A ball bearing on a robot joint's motor shaft has to be kept in its plate when the gear pushes the shaft toward the motor with up to 160 N. Please design the piece that keeps it there.

Take the plate's face as z = 0, positive toward the motor.

- The bearing is 35 × 44 × 5, its outer face flush at z = 0. The stationary outer ring covers 40.7 to 44 mm across; the inner ring reaches 38.3 mm and turns at 3,030 rpm.
- The plate has four M2 threads, 5 mm deep, on a 48.4 mm circle from 45°.
- A rotor flange 54 mm across turns from z = 4 on.
- Motor windings begin at 65.6 mm across.

The place is dry and closed. Yearly need: 1,800.

The load is small: 160 N over four screws is 40 N each, about 19 MPa in an M2 thread. Space is what counts, because a rotor turns 4 mm from the plate.

A flat ring does the job. It is laser cut from 2 mm 5052 sheet and countersunk afterwards, and leaves 2 mm to the rotor. The screw heads lie 0.2 mm under its face, so nothing stands up into that gap.

The bore is 41.6 mm. That laps the bearing's outer ring by 1.2 mm all round and stays about 1.7 mm clear of the turning inner ring. The outside is 55.4 mm, which leaves about 1 mm of metal on both sides of each countersink and keeps well inside the windings. The countersinks are 1.2 mm deep, so about 0.8 mm of straight hole remains beneath each head.

The model, in build123d:

```python
"""Large bearing retainer."""

from build123d import *

RELIEF = 0.5  # between faces that must not touch
CLEAR = {2: 2.4, 2.5: 2.9, 3: 3.4, 4: 4.5, 8: 8.5}  # clearance holes
SUNK_HEAD = {2: (4.48, 1.3), 2.5: (5.6, 1.5), 3: (6.72, 2), 4: (8.96, 2.5)}  # ISO 10642: head, key
SUNK = 0.2  # countersunk heads lie this far under the face
RETAINER_T = 2
RETAINER_SCREW = (2, 6)
RETAINER_ANGLES = (45, 135, 225, 315)
STANDOFF = 6
SEAL_W, LIP, WASHER = 4, 1.5, 1  # width of the lip seals, of bearing shoulders, of the fitted wave washer
THIN_W = 4  # width of the rear and tail bearings
READER_T = 1.5
SENSOR_H = 2
AIR_GAP = 0.5


class Joint:
    """Each pair gives the large joint's size, then the small one's. z runs from the housing's mouth to the cap, x through the port."""

    def __init__(s, k):
        s.name = ("Large", "Small")[k]
        # Housing and cap
        s.barrel_r = (63, 47)[k]
        s.port_r = (61, 45)[k]
        s.cross = (64, 48)[k]  # mouth to the port's axis
        s.reach = (76, 57)[k]  # barrel's axis to the port's face
        s.rim = ((79, 93, 129), (58, 72, 103))[k]  # the rim's arc: opposite the port, at the axis, over the port
        s.top = (133, 112)[k]  # middle of the cap's crown
        s.ring_in, s.ring_out = ((48, 57), (32.5, 41))[k]
        s.wall = 3.5
        s.back_r = s.barrel_r - s.wall
        s.front_r = (57.5, 42.3)[k]  # room round the gear
        # Socket and spigot, by which every link is fixed to the next
        s.band_w, s.band_t = ((12, 1.5), (9, 1.2))[k]
        s.band_r = s.port_r - s.band_t
        s.band_stretch = (0.9, 0.7)[k]  # a seam band's bore is moulded this much under its seat's radius, so that it stays tight when hot
        s.socket_r = (55, 40)[k]  # H7
        s.spigot_in = (49, 35)[k]
        s.screw, s.screws = ((4, 12), (3, 8))[k]  # thread of the main screws, and count of the radial ones
        s.link_screw = (10, 8)[k]  # length of the radial screws and the pin
        s.slot_deep = s.band_w / 2 + s.screw / 2 + 0.5
        s.angles = [(n + 0.5) * 360 / s.screws for n in range(s.screws)]
        # Strain wave gear of hat type with its crossed roller bearing
        s.gear = (25, 17)[k]  # frame size
        s.gear_r, s.gear_bolt_r = ((55, 51), (40, 37))[k]
        s.spline_r, s.spline_bolt_r = ((42.5, 38.5), (30, 27))[k]
        s.teeth_r, s.race_r, s.roller = ((31.6, 43.5, 2.8), (21.8, 31.1, 2.2))[k]
        s.boss_r = s.race_r + 1.5  # bore of the flexspline's boss, H7
        s.plate_ring_r = (46, 33.5)[k]  # O-ring under that boss, inside its screws
        s.cam_r = (22.5, 15)[k]
        s.cam_seal = ((20, 23.5), (14, 17.5))[k]  # the cam's hub, and the seat of its seal in the output flange
        s.spline_z, s.bearing_z, s.brim_z = ((4, 14, 34), (3, 12, 28))[k]
        s.plate_z, s.casing_z, s.seat_z = ((37, 41, 45), (30.5, 34, 37))[k]
        s.post_z = (55, 45)[k]  # back of the housing's seat ring
        s.gear_screw, s.output_screw = ((40, 25), (30, 20))[k]  # lengths
        s.module_screw, s.module_screw_l, s.module_bolt_r = ((2.5, 16, 50.5), (2, 14, 36.8))[k]
        s.cam_screw, s.cam_screw_l, s.cam_screws, s.cam_bolt_r = ((3, 10, 6, 14.3), (2, 8, 4, 10.5))[k]
        s.nose_z = s.bearing_z - 2
        s.cam_z = s.nose_z - (3.5, 3)[k]  # under the heads of the cam's screws
        # Output flange and cable tube
        s.web_z, s.collar_z, s.seal_z = -2, 1.5, 2
        s.seal_r = (59, 43.5)[k]
        s.seam_r = s.seal_r - 0.8  # the shoulder that seats on a socket's face
        s.o_ring_r = (34.5, 23.5)[k]
        s.pocket_r, s.pocket_z = (13.5, 11)[k], s.spline_z + RELIEF - SEAL_W  # inner wall and floor of the pocket for the cam's seal
        s.tube_r, s.tube_in, s.tail_r = ((10.5, 8.5, 10), (8, 6.25, 7.5))[k]
        # Frameless motor, shaft and casing
        s.stator_r, s.stack, s.overhang, s.bare = ((42.5, 20, 5.5, 2.2), (30, 10, 4.5, 1.8))[k]
        s.air_r, s.rotor_r = ((31.5, 25.5), (21.5, 16.5))[k]
        s.wire = (2, 1.6)[k]
        s.casing_r = (46, 33)[k]
        s.ring_r = s.casing_r + 0.5  # bore of the housing's seat ring
        s.stack_z = s.casing_z + 1.5 + s.overhang
        s.stack_end = s.stack_z + s.stack
        s.winding_r = s.stator_r - s.bare
        s.wall_z = s.stack_end + s.overhang + 1
        s.brake_z = s.wall_z + THIN_W + WASHER + LIP
        s.notch_x = s.winding_r - 1
        s.front_bearing = ((17.5, 22, 5), (12.5, 16, 4))[k]  # 6707, 6705: inner radius, outer radius, width
        s.rear_bearing = ((15, 18.5, THIN_W), (12.5, 16, THIN_W))[k]  # 6706, 6705
        s.tail_bearing = (s.tail_r, (13.5, 10.5)[k], THIN_W)  # 6704, 6702
        s.front_z = s.casing_z - s.front_bearing[2]
        s.snap_r, s.snap_w, s.snap_t = ((17, 2.3, 1.5), (12.15, 1.75, 1.2))[k]  # snap ring SW 35, SW 25: its groove, width and thickness
        s.retainer_bolt_r = s.front_bearing[1] + 2.2
        s.hub_z = s.front_z - 2.5 - SEAL_W
        s.shaft_in, s.nose_in = (11.25, 8.5)[k], s.tube_r + 0.2
        s.disc_r, s.flat, s.track_seat = ((14.5, 13.5, 13), (12, 11, 10.5))[k]  # seats of brake disc and encoder ring
        s.relief = ((5, 12, 21.8), None)[k]  # lightening holes in the rotor's hub: size, count, radius
        # Brake, encoders and drive board
        s.brake_r, s.brake_l, s.brake_bolt_r, s.brake_screw = ((39, 17, 35, 35), (29, 13, 25.3, 30))[k]
        s.lining_r, s.brake_in = ((31, 19), (21.5, 15))[k]
        s.carrier_z = s.brake_z + s.brake_l
        s.track_z = s.carrier_z + 6  # the plane of both encoder tracks
        s.floor_z = s.track_z + AIR_GAP + SENSOR_H + READER_T
        s.back_z = s.floor_z + THIN_W + LIP
        s.carrier_in = s.brake_bolt_r - 4
        s.track_r, s.reader_bolt_r = ((23, 27), (19, 18.3))[k]
        s.set_angles = ((180, 270), (90, 180))[k]  # of the output ring's set screws
        s.board_z = s.back_z + STANDOFF
        s.board_r, s.plug_r = ((52, 46), (40, 35.3))[k]
        s.port_angle, s.port_control_angle = ((46, 31), (41, 22))[k]  # of the harness's two sockets under the board
        s.post_tie_z = (86, 66)[k]
        s.post_r, s.post = ((52.5, 60), (37, 50))[k]  # the cap's posts
        s.rated, s.peak = ((140, 200), (24, 54))[k]  # N m at the output, with 69% through gear and seals


LARGE = Joint(0)


def outline(corners):
    """The corners (r, z) of a half section; a third number chamfers that corner."""
    points = []
    for k, corner in enumerate(corners):
        here = Vector(corner[:2])
        if len(corner) == 2:
            points.append(corner)
            continue
        for other in (corners[k - 1], corners[(k + 1) % len(corners)]):
            cut = here + (Vector(other[:2]) - here).normalized() * corner[2]
            points.append((cut.X, cut.Y))
    return points


def section(corners):
    with BuildSketch(Plane.XZ) as half:
        with BuildLine():
            Polyline(outline(corners), close=True)
        make_face()
    return half.sketch


def turned(corners):
    with BuildPart() as solid:
        revolve(section(corners), Axis.Z)
    return solid.part


def circle(radius, angles, z=0):
    """Places on a bolt circle."""
    return [Rot(0, 0, angle) * Pos(radius, 0, z) for angle in angles]


def countersink(d):
    return SUNK_HEAD[d][0] + 2 * SUNK


def sunk_hole(d, deep):
    mouth, bore = countersink(d) / 2, CLEAR[d] / 2
    return turned([(0, SUNK), (mouth + SUNK, SUNK), (bore, bore - mouth), (bore, -deep), (0, -deep)])


def retainer_radii(s):
    return s.front_bearing[1] - 1.2, s.retainer_bolt_r + 3.5


s = LARGE

inner, outer = retainer_radii(s)
with BuildPart() as part:
    with BuildSketch():
        Circle(outer)
        Circle(inner, mode=Mode.SUBTRACT)
    extrude(amount=RETAINER_T)
    with Locations(circle(s.retainer_bolt_r, RETAINER_ANGLES, RETAINER_T)):
        add(sunk_hole(RETAINER_SCREW[0], RETAINER_T), mode=Mode.SUBTRACT)

result = part.part
```
